- Runs on a straight rack and moves a forklift's fork head sideways.
- Datum: the face of the shaft's bearing, on the axis; z away from the bearing.
- Rack: module 5, 20°, 60 wide, from z 63 to 123; its pitch line is 60 from the axis.
- Shaft: 65.03 diameter, up to a Ø78 shoulder at z 123 with an R2 fillet. It has two opposite keys, 18 × 11 × 100, sunk 7 deep.
- Bearing: only its inner ring may be touched; the fixed ring starts at Ø88.
- With the shaft, the pinion is lowered through a Ø135 hole.
- Tooth force: up to 35.7 kN, in both directions.
- Grease by hand, dusty air.
- 400 a year.

Module 5 and a 60 mm pitch radius fix 24 teeth. The tips are then 130 across and pass the 135 hole. The full 60 mm of rack is used: 35,700 / (60 × 5) = 119 MPa, times about 2.9 for the tooth's form, is 344 MPa at the root. That needs hardened 42CrMo4.

The rack starts 63 from the bearing, so a hub fills the distance and the shaft's shoulder clamps the pinion against the inner ring. The hub is 96, under the 107.5 root circle, so the hob runs out freely. Its last 3 mm drop to 84, inside the fixed ring.

Two broached keyways share the torque; at their corners the hub keeps 10 mm of wall, and 4 in the short step. At the shoulder end the bore opens with a 2.5 mm chamfer that clears the R2 fillet. Inside corners have R0.5 against cracks in hardening, and the teeth are thinned by 0.2 for backlash.

The part in CadQuery (millimetres):

```python
"""Traverse pinion."""

import math
import cadquery as cq

BACKLASH = 0.2  # taken off each gear
QUENCH_R = 0.5  # inside corners of hardened pieces
RAIL_GAP = 8
BEAM_Z = (485, 955)
WAY = (140, 55, 16)
WAY_Z = BEAM_Z[0] + WAY[1]  # height on the truck; the rack starts here
RACK_M = 5
RACK = (60, 60)
PINION_TEETH = 24
BRIDGE_Z = BEAM_Z[0] - RAIL_GAP  # the height of the bearing's face
SHAFT_D = 65
SHAFT_FILLET = 2
KEY = (18, 11, 100)  # DIN 6885 A: width, height, length
KEY_SEAT = 7
KEYWAY_R = 0.5


def teeth(module, count):
    """The outline of an involute spur gear of 20 degrees, a tooth on +x; its root lies below the base circle."""
    pitch, angle = module * count / 2, math.radians(20)
    base, root, tip = pitch * math.cos(angle), pitch - 1.25 * module, pitch + module

    def involute(a):
        return math.tan(a) - a

    def half(r):
        return (math.pi * module / 2 - BACKLASH) / (2 * pitch) + involute(angle) - involute(math.acos(min(base / r, 1)))

    def at(r, a):
        return r * math.cos(a), r * math.sin(a)

    blend = module * (0.38 + 2.6 / (count + 2))  # the root radius that a hob leaves
    centre, step = root + blend, 2 * math.pi / count
    foot = math.sqrt(centre**2 - blend**2)
    aside = half(base) + math.asin(blend / centre)
    radii = [base + (tip - base) * (k / 5) ** 1.5 for k in range(6)]

    outline = cq.Workplane("XY").moveTo(*at(tip, -half(tip)))
    for k in range(count):
        a, b = k * step, (k + 1) * step  # this tooth and the next
        outline = (
            outline.threePointArc(at(tip, a), at(tip, a + half(tip)))
            .spline([at(r, a + half(r)) for r in radii[-2::-1]], includeCurrent=True)
            .lineTo(*at(foot, a + half(base)))
            .tangentArcPoint(at(root, a + aside), relative=False)
            .threePointArc(at(root, a + step / 2), at(root, b - aside))
            .tangentArcPoint(at(foot, b - half(base)), relative=False)
            .lineTo(*at(base, b - half(base)))
            .spline([at(r, b - half(r)) for r in radii[1:]], includeCurrent=True)
        )
    return outline.close()


def round_shoulder(part, d, z):
    """The inside corner where a hub of diameter d meets a face."""
    return (
        part.edges("%CIRCLE")
        .filter(lambda e: abs(2 * e.radius() - d) < 0.01 and abs(e.Center().z - z) < 0.01)
        .fillet(QUENCH_R)
    )


PINION_L = WAY_Z + RACK[1] - BRIDGE_Z

bore, hub, (boss, step), ease = SHAFT_D, 96, (84, 3), SHAFT_FILLET + 0.5
gear_z = PINION_L - RACK[1]

part = (
    cq.Workplane("XY")
    .circle(boss / 2)  # bears on the inner ring alone
    .extrude(step)
    .union(cq.Workplane("XY", origin=(0, 0, step)).circle(hub / 2).extrude(gear_z - step))
)
part = round_shoulder(part, boss, step)

part = part.union(teeth(RACK_M, PINION_TEETH).extrude(RACK[1]).translate((0, 0, gear_z)))
part = round_shoulder(part, hub, gear_z)

shaft = (
    cq.Workplane("XZ")
    .polyline(
        [
            (0, 0),
            (bore / 2 + 0.5, 0),
            (bore / 2, 0.5),
            (bore / 2, PINION_L - ease),
            (bore / 2 + ease, PINION_L),
            (0, PINION_L),
        ]
    )
    .close()
    .revolve(360, (0, 0, 0), (0, 1, 0))
)

keyway_reach = SHAFT_D / 2 - KEY_SEAT + KEY[1] + 0.3
keyways = (
    cq.Workplane("XY")
    .box(2 * keyway_reach, KEY[0], PINION_L, centered=(True, True, False))
    .edges("|Z")
    .fillet(KEYWAY_R)
)

result = part.cut(shaft).cut(keyways)
```
